Users pull a 32 A outdoor plug from its socket with wet gloves, and this piece gives the hand its hold on the key's side of the grip. It lies in a sunken bed of the PA6 housing, from 49.5 to 108 mm above the gland nut's cable end, where the bed's radius runs between 28.0 and 30.0 mm about an axis 1.3 mm off the plug's, away from the key; a hard lock block 16 mm wide interrupts it from 102 mm up. It must never peel or slide, from -25 to 40 °C, and we need 100,000 a year.

A separate pad would need glue and could creep, so TPE is moulded straight onto the housing as a second shot and bonds over its whole bed. Away from its lower edge the pad is 1.2 to 3.4 mm thick: thickest low down, where its face swells to 31.8 mm radius, and slimmest at the waist, where the fingers close. Its edges end against the steps of the bed, so no thin lip is left to lift. Low down that takes a deeper bed and a sloping face. At 56 mm, a bed of 29.2 mm radius gives a step only 0.45 mm deep, and a face that keeps its full swell to the edge stands 2.2 mm proud and leans out over the housing, where a glove can catch and peel it. So the housing's designer is asked to sink the bed 0.8 mm deeper there, to 28.4 mm radius, which leaves 2.4 mm of wall; the pad's back is drawn to suit. The face slopes down over about 6 mm and meets the housing's surface, or ends up to 0.3 mm below it at the lowest corners. That leaves the edge 1.2 mm thick at 56 mm and 1.0 mm at those corners, and the middle keeps the swell that stops the hand as it pulls. 

Staggered lozenge dimples, 1.5 x 0.9 mm at the face and 0.3 mm deep, break up the wet surface. They are shallow enough for the soft material to strip from a mould that opens sideways. Their centres stay more than 1.3 mm from the rim and from the slope at the lower edge, which leaves a smooth border. The top edge is cut out round the lock block.

CAD program (CadQuery, mm):

```python
"""Grip pad."""

import math

import cadquery as cq

COLLAR_R, COLLAR_Z = 38.8, 116.5
BORE_R = 25.9
BLOCK_W, BLOCK_Z = 16, 102
PAD_X, PAD_TOP = -1.3, 108  # the pad and its bed are round about this axis
PAD_FACE = [(30.3, 46), (31.8, 55), (31.3, 65), (30.2, 76), (29.3, 88), (30, 100), (31.7, 109)]
PAD_SEAT = [(28.6, 46), (28.4, 56), (28, 84), (28.2, 96), (30.1, 109)]  # deep enough at 56 to bury the edge
PAD_SIDE = [(-6, PAD_TOP), (-11, 105.5), (-11.5, 99), (-8, 91), (-4, 84.5)]
PAD_EDGE = [(-3, 93.5), (3.5, 81.5), (9.5, 71), (16.5, 61), (22.5, 54), (27.5, 49.5)]
SLOPE_X = 8  # the slope at the lower edge is round about this axis, so it rises towards the pad's middle
EDGE_SLOPE = [(18.2, 46), (20.5, 49.5), (22.8, 54), (25.1, 61), (27.6, 71), (29.9, 82)]  # meets the housing's surface along PAD_EDGE
DIMPLE_L, DIMPLE_W, DIMPLE_DEPTH = 1.5, 0.9, 0.3
PAD_DIMPLE_STEP, PAD_DIMPLE_RISE, PAD_DIMPLE_ROWS = 7.5, 1.5, 38  # degrees in a row, mm between rows


def dimple():
    """Sinks one lozenge into the face z = 0."""
    mouth = [
        (DIMPLE_L, 0, DIMPLE_DEPTH),
        (0, DIMPLE_W, DIMPLE_DEPTH),
        (-DIMPLE_L, 0, DIMPLE_DEPTH),
        (0, -DIMPLE_W, DIMPLE_DEPTH),
    ]
    tip = (0, 0, -DIMPLE_DEPTH)
    outlines = [mouth] + [[a, b, tip] for a, b in zip(mouth, mouth[1:] + mouth[:1])]
    faces = [
        cq.Face.makeFromWires(cq.Wire.makePolygon([cq.Vector(*p) for p in outline], close=True))
        for outline in outlines
    ]
    return cq.Solid.makeSolid(cq.Shell.makeShell(faces))


def position_at_height(profile, z):
    """Where along a rising profile it reaches the height z, from 0 to 1."""
    low, high = 0.0, 1.0
    for _ in range(40):
        middle = (low + high) / 2
        if profile.positionAt(middle).z < z:
            low = middle
        else:
            high = middle
    return (low + high) / 2


def dimple_places(profile, zs, step, x=0):
    """Places of staggered rows of dimples round a profile (radius, z)."""
    for row, z in enumerate(zs):
        t = position_at_height(profile, z)
        point = profile.positionAt(t)
        along = profile.tangentAt(t)
        on_face = cq.Location(cq.Plane((point.x, 0, z), (0, 1, 0), (along.z, 0, -along.x)))
        for k in range(round(360 / step)):
            angle = (k + row % 2 / 2) * step
            yield cq.Location((x, 0, 0), (0, 0, 1), angle) * on_face


def pad_zone():
    """The pad's region of the grip's side view (x, z), drawn right through along y."""
    return (
        cq.Workplane("XZ")
        .spline(PAD_SIDE)
        .lineTo(*PAD_EDGE[0])
        .spline(PAD_EDGE[1:], includeCurrent=True)
        .lineTo(COLLAR_R, PAD_EDGE[-1][1])
        .lineTo(COLLAR_R, PAD_TOP)
        .close()
        .extrude(COLLAR_R, both=True)
    )


def lock_block():
    return (
        cq.Workplane("XZ")
        .moveTo(BORE_R - 2, BLOCK_Z)
        .rect(COLLAR_R - BORE_R + 3, COLLAR_Z + 3 - BLOCK_Z, centered=False)
        .extrude(BLOCK_W / 2, both=True, taper=1)
    )


def edge_slope():
    """The room under the slope that brings the face down to the housing at the lower edge; wide open above it."""
    return (
        cq.Workplane("XZ")
        .spline(EDGE_SLOPE)
        .lineTo(2 * COLLAR_R, EDGE_SLOPE[-1][1])
        .lineTo(2 * COLLAR_R, PAD_TOP + 1)
        .lineTo(0, PAD_TOP + 1)
        .lineTo(0, EDGE_SLOPE[0][1])
        .close()
        .revolve(360, (0, 0, 0), (0, 1, 0))
        .rotate((0, 0, 0), (0, 0, 1), 180)
        .translate((SLOPE_X, 0, 0))
    )


region = pad_zone().cut(lock_block()).intersect(edge_slope())
pad = (
    cq.Workplane("XZ")
    .spline(PAD_FACE)
    .polyline(PAD_SEAT[::-1], includeCurrent=True)
    .close()
    .revolve(360, (0, 0, 0), (0, 1, 0))
    .rotate((0, 0, 0), (0, 0, 1), 180)
    .translate((PAD_X, 0, 0))
    .intersect(region)
)

face = cq.Edge.makeSpline([cq.Vector(r, 0, z) for r, z in PAD_FACE])
rows = [PAD_TOP - PAD_DIMPLE_RISE * (k + 1) for k in range(PAD_DIMPLE_ROWS)]
grip_face = max(pad.faces().vals(), key=lambda f: f.Area())
rim = [edge.positionAt(k / 120).toTuple() for edge in grip_face.Edges() for k in range(121)]
region_solid = region.solids().val()


def clear(place):
    """Whether a dimple here lies on the pad and well away from its rim."""
    at = place.toTuple()[0]
    return region_solid.isInside(cq.Vector(*at)) and min(math.dist(at, point) for point in rim) > 1.3


punch = dimple()
dimples = [
    punch.moved(place)
    for place in dimple_places(face, rows, PAD_DIMPLE_STEP, PAD_X)
    if clear(place)
]

result = pad.cut(cq.Compound.makeCompound(dimples))
```
